- Holds down a small backup battery in a robot's connector box, so that it can't shift or rattle.
- Battery: 29 mm wide, 52 mm long, 14.5 mm high, 38 g, lying on the box's floor. Its leads leave at one end of the length.
- Two cast posts stand beside it, one on each side of the width, 56 mm apart between centres. They are 9 mm across and their tops are 16 mm above the floor. Each is tapped M3 from the top, 8 mm deep.
- A rubber pad 2 mm thick and 29 mm wide goes between strap and battery.
- The box stands still; only shocks from the robot reach it.
- Indoors, dry inside the box. The battery is changed every few years with a small hand tool.
- 1,000 a year.

With the posts 1.5 mm higher than the battery, the strap can be a plain flat bar with no bends. The 2 mm pad then gets 0.5 mm of squeeze, which holds 38 g firmly and can't crush the cells, because the strap comes to rest on the posts.

It's 68 × 30 mm, laser-cut from 2 mm DC01 sheet. The length covers both 9 mm posts with 1.5 mm to spare at each end. The 30 mm width holds the middle of the battery and leaves 11 mm free at either end for the leads and for fingers.

Two 3.4 mm holes at 56 mm take M3 screws into the posts. The corners are rounded by 5 mm and the edges tumbled, since wires pass close by. Powder coating keeps off rust.

CAD program (build123d, mm):

```python
"""Battery strap."""

from build123d import *

ORIGIN = (0, 0)


def shifted(a, b):
    return a[0] + b[0], a[1] + b[1]


def corners(x, y):
    return [(x, y), (-x, y), (-x, -y), (x, -y)]


PITCH = {3: 0.5, 4: 0.7, 5: 0.8, 6: 1, 8: 1.25, 10: 1.5, 12: 1.75, 16: 2, 20: 2.5, 24: 3}
CLEAR = {3: 3.4, 4: 4.5, 5: 5.5, 6: 6.6, 8: 9, 10: 11, 12: 13.5, 16: 17.5, 20: 22, 24: 25}
STRAP = (68, 30)
STRAP_T = 2
STRAP_SPAN = 56
SINK_D = 11.2


def cornered(points):
    """A sketch through corners (x, y, r), each rounded by its radius."""
    if sum(a[0] * b[1] - a[1] * b[0] for a, b in zip(points, points[1:] + points[:1])) < 0:
        points = points[::-1]
    with BuildSketch() as sketch:
        Polygon(*[p[:2] for p in points], align=None)
        for x, y, r in points:
            if r:
                fillet(sketch.vertices().sort_by_distance((x, y, 0))[0], r)
    return sketch.sketch


def turned(profile):
    """A profile (r, z) revolved about Z."""
    with BuildPart() as part:
        with BuildSketch(Plane.XZ):
            Polygon(*profile, align=None)
        revolve(axis=Axis.Z)
    return part.part


def pilot_of(holes):
    """Diameter and full depth of the drill that starts these holes."""
    if holes.kind == "tap":
        pitch = holes.pitch or PITCH[holes.d]
        return round(holes.d - pitch, 1), holes.depth + 2 * pitch
    return round(holes.d) - 0.25 if holes.kind == "ream" else holes.d, holes.depth


def drill_holes(groups):
    for holes in groups:
        d, depth = pilot_of(holes)
        step = [(d / 2, holes.depth), (d / 2, depth)] if depth > holes.depth else []
        point = {"flat": 0, "ream": 0.3 * holes.d}.get(holes.kind, 0.3 * d)
        mouth = [(SINK_D / 2, 0), (d / 2, (SINK_D - d) / 2)] if holes.kind == "sink" else [(holes.d / 2, 0)]
        bit = turned([(r, -z) for r, z in [(0, 0), *mouth, (holes.d / 2, holes.depth), *step, (0, depth + point)]])
        add([place * bit for place in holes.places], mode=Mode.SUBTRACT)


def blank(shape, *holes):
    """A flat blank: an outline less round holes (diameter, points) and other openings."""
    with BuildSketch() as flat:
        add(shape)
        for hole in holes:
            if isinstance(hole, tuple):
                with Locations(*hole[1]):
                    Circle(hole[0] / 2, mode=Mode.SUBTRACT)
            else:
                add(hole, mode=Mode.SUBTRACT)
    return flat.sketch


def rectangle(w, h, r=0, at=ORIGIN):
    return cornered([(*shifted(at, p), r) for p in corners(w / 2, h / 2)])


STRAP_SCREWS = [(s * STRAP_SPAN / 2, 0) for s in (-1, 1)]


def battery_strap_blank():
    return blank(rectangle(*STRAP, 5), (CLEAR[3], STRAP_SCREWS))


flat = battery_strap_blank()
thickness = STRAP_T
holes = ()

with BuildPart() as plate:
    extrude(flat, thickness, dir=(0, 0, 1))
    drill_holes(holes)

result = plate.part
```
